- Purpose: hold a thin mast upright on an aircraft's plastic canopy. A satellite receiver and compass sit on top, so the mast must go back facing forward every time.
- Datum: the underside of the canopy's roof, which is 1.6 mm thick with a 12.5 mm hole. Round the hole the underside is flat over 27 mm; fixing holes can be drilled in the roof to suit.
- Mast: 6 mm tube, 93 mm long, its lower end 10 mm below the datum. A 2.1 mm hole in its rear wall, 3 mm from that end, marks its heading.
- A 2 mm lead comes down inside the mast and gets its plug afterwards.
- Free height below the datum: 25 mm.
- Load: under 1 N sideways at the mast's top, at 2.5 g.
- Rain must not enter at the roof.
- 60 a year.

A thin plastic roof can't grip a mast, so the foot spreads the load with a flange and holds the tube in a long socket. It is turned from 7075 bar and anodised, with the threads masked.

The 12 mm boss passes the roof's hole. The 25 x 4 mm flange lies against the underside, where it can be bedded in sealant. The socket is 6.1 mm across and 23 mm deep, nearly four tube diameters, and its floor sets the mast's height. A 4 mm hole goes on through the floor for the bare lead. The mast is glued in all round, because the socket opens upward and rain running down the mast would otherwise creep through the 0.05 mm gap to that hole.

Two features fix the heading. Three M3 threads in the flange stand at 20°, 160° and 270° on a 9.7 mm radius, so the foot fits the roof in only one position. A radial M3 thread, 3 mm above the socket's floor, takes a dog-point screw whose tip enters the mast's hole.

The model, in FreeCAD:

```python
"""Mast foot. z = 0 is its lower end, 13 mm below the underside of the roof; +y points aft."""

import math
import FreeCAD as App
import Part
from FreeCAD import Vector

ARM_D = 25
LEAD_IN = 0.5
MAST_D = 6
SOCKET_PLAY = 0.1  # mast in its drilled socket
FOOT_D, FOOT_H, FOOT_SOCKET, FOOT_WAY = 12, 26, 23, 4
FLANGE_D, FLANGE_T, FLANGE_TOP = 25, 4, 13  # bedded in sealant under the canopy's roof
FLANGE_SCREW_R, FLANGE_ANGLES = 9.7, (20, 160, 270)  # uneven, so that the compass can only face forward
MAST_KEY_X = 3


def polar(radius, angle):
    return radius * math.cos(math.radians(angle)), radius * math.sin(math.radians(angle))


def turned(points):
    """Revolves a profile of (radius, z) points."""
    corners = [Vector(r, 0, z) for r, z in points]
    profile = Part.Face(Part.makePolygon(corners + corners[:1]))
    return profile.revolve(Vector(0, 0, 0), Vector(0, 0, 1), 360)


def through(x, y, d):
    return Part.makeCylinder(d / 2, 4 * ARM_D, Vector(x, y, -2 * ARM_D))


FLANGE_SCREWS = [polar(FLANGE_SCREW_R, a) for a in FLANGE_ANGLES]


def foot_profile():
    """Radius and height, from the mouth of the socket down."""
    boss, rim, under = FOOT_D / 2, FLANGE_D / 2, FLANGE_TOP - FLANGE_T
    return [(boss - LEAD_IN, FOOT_H), (boss, FOOT_H - LEAD_IN), (boss, FLANGE_TOP), (rim, FLANGE_TOP), (rim, under), (boss, under), (boss, LEAD_IN), (boss - LEAD_IN, 0)]


foot = turned([(0, FOOT_H), *foot_profile(), (0, 0)])
foot = foot.cut(Part.makeCylinder((MAST_D + SOCKET_PLAY) / 2, FOOT_SOCKET, Vector(0, 0, FOOT_H - FOOT_SOCKET)))
foot = foot.cut(through(0, 0, FOOT_WAY))
for x, y in FLANGE_SCREWS:
    foot = foot.cut(through(x, y, 3))
foot = foot.cut(Part.makeCylinder(3 / 2, FOOT_D, Vector(0, 0, FOOT_H - FOOT_SOCKET + MAST_KEY_X), Vector(0, 1, 0)))

result = foot.removeSplitter()
Part.show(result)
```
